The lift-off cover of a rover's hull has a thin vertical skirt that hangs outside the hull's walls. This part is the inward rim inside that skirt. It presses a seal onto the wall's top edge and sets the cover down on its supports.

Datum: the hull's outer outline, an octagon with corners at (±450, ±145) and (±240, ±225) mm.

- Skirt: inner face 4 mm outside the outline, inner corners of 3 mm radius, 2 mm aluminium.
- Wall: 3 mm thick, inward from the outline.
- Seal: foam strip from 3.5 mm outside to 8 mm inside the outline, stuck to the rim's underside.
- Supports: six, one in the middle of each face but the front and rear ones, touching from 12 to 18 mm inside the outline.
- Load: about 100 kg on the cover; allow 500 N at one support.
- Outdoors, dusty; one a year.

The supports reach 18 mm inside the outline and the skirt stands 4 mm outside it. A rim 26 mm wide ends 22 mm inside, so it covers each support with 4 mm to spare and gives the foam a flat bed.

The rim hangs from the skirt like a short cantilever. A support's 500 N acts 19 mm from the skirt. If 40 mm of rim shares it, 5 mm plate sees 500 × 19 / (40 × 5² / 6) = 57 MPa. At 2 mm, the skirt's own thickness, it would be 356 MPa, beyond what 5052 stands. The stiff rim also spreads the twist over some 200 mm of the thinner skirt.

I cut it as one closed ring by laser. With no joints, the seal's face stays flat all the way round, and the ring holds the skirt to its shape for welding. The outer corners have the skirt's 3 mm radius. Aluminium 5052 welds well to the skirt, and both are powder coated together.

The model, in build123d:

```python
"""Cover ledge."""

import math
from build123d import *

Z = Vector(0, 0, 1)
HULL_X, HULL_Y, CREASE_X, NOSE_Y = 450, 225, 240, 145
TAPER = math.atan2(HULL_Y - NOSE_Y, HULL_X - CREASE_X)
BEND_R = 3
SKIRT_GAP = 4
LEDGE_W = 26
LEDGE_T = 5


def mirrored(left_half):
    return [*left_half, *[(x, -y) for x, y in reversed(left_half)]]


def hull_plan(grow=0, radius=0):
    """The hull's outline, moved outward by grow."""
    crease = (CREASE_X + grow * math.tan(TAPER / 2), HULL_Y + grow)
    nose = (HULL_X + grow, NOSE_Y + grow * math.tan(math.pi / 4 - TAPER / 2))
    with BuildSketch() as sketch:
        Polygon(*mirrored([nose, crease, (-crease[0], crease[1]), (-nose[0], nose[1])]), align=None)
        if radius:
            fillet(sketch.vertices(), radius)
    return sketch.sketch


with BuildPart() as part:
    extrude(hull_plan(SKIRT_GAP, BEND_R) - hull_plan(SKIRT_GAP - LEDGE_W, BEND_R), LEDGE_T, dir=Z)

result = part.part
```
